Two battery packs of 2.33 kg each lie side by side in a box under a drone, and this part is what they stand on, by way of glide strips 3 mm high. Seen from above, with the box's centre line at x 0, the side walls are 152 mm apart; the rear door's inner face is at y −106 and the box ends at y 118. Three cross bars, 10 mm wide, support it from below at y −87, 13 and 113, each with thirteen 3.2 mm holes at a pitch of 10 mm, centred on x 0. Payload brackets are bolted on through some of these, and users want the rest for their own equipment. Landings reach 3 g; 150 floors a year.

At 3 g the packs press with 4.67 × 9.81 × 3 = 137 N. The bars carry that to the walls, so the floor only has to span the 100 mm between them. With about 64 N spread over one span, a 2 mm sheet sees 800 N mm / 73 mm³ = 11 MPa at the middle bar's row of holes.

Phenolic laminate of that thickness does it easily, doesn't conduct under the packs and is routed without tooling.

The sheet is 151.8 × 223.8 mm. That leaves 0.1 mm to each side wall and 0.2 mm to the door, so it drops in without trimming and the door can close.

All 39 holes of the bars are repeated in it at 3.2 mm. Screws then pass from inside the box through floor, bar and bracket, and the free holes beside the glide strips can take the user's equipment. Button heads of 1.65 mm stay below the packs, which run 3 mm up.

CAD program (build123d, mm):

```python
"""Box floor."""

import math
from build123d import *

SHEET = 2
M3_CLEAR = 3.2
BOX_W = 156
BOX_L = 224
BOX_REAR = -106
BOX_FRONT, BOX_IN = BOX_REAR + BOX_L, BOX_W / 2 - SHEET
FLOOR_BAR_Y = (-87, 13, 113)
HOLE_PITCH = 10
BAR_HOLES = 13


def outline(*corners):
    """A face through corners (u, v) or (u, v, radius)."""
    with BuildSketch() as s:
        Polygon(*[c[:2] for c in corners], align=None)
        for c in corners:
            if len(c) > 2:
                fillet(s.vertices().sort_by_distance((c[0], c[1], 0))[0], c[2])
    return s.sketch


def rectangle(u0, u1, v0, v1, r=0):
    return outline(*[(u, v, r) if r else (u, v) for u, v in ((u0, v0), (u1, v0), (u1, v1), (u0, v1))])


def discs(d, places=((0, 0),)):
    with BuildSketch() as s:
        with Locations(*places):
            Circle(d / 2)
    return s.sketch


def along(axis, sketch, start, end, mode=Mode.ADD):
    """Extrudes a sketch along x (drawn in y, z), y (in x, z) or z (in x, y)."""
    plane, way = {"x": (Plane.YZ, Vector(1, 0, 0)), "y": (Plane.XZ, Vector(0, 1, 0)), "z": (Plane.XY, Vector(0, 0, 1))}[axis]
    extrude(sketch.moved(Location(way * start) * plane.location), abs(end - start), dir=way * math.copysign(1, end - start), mode=mode)


def cut(axis, sketch, start, end):
    along(axis, sketch, start, end, Mode.SUBTRACT)


ROW_X = [(k - BAR_HOLES // 2) * HOLE_PITCH for k in range(BAR_HOLES)]

with BuildPart() as p:
    along("z", rectangle(0.1 - BOX_IN, BOX_IN - 0.1, BOX_REAR + 0.2, BOX_FRONT, 1), 0, SHEET)
    cut("z", discs(M3_CLEAR, [(x, y) for x in ROW_X for y in FLOOR_BAR_Y]), 0, SHEET)

result = p.part
```
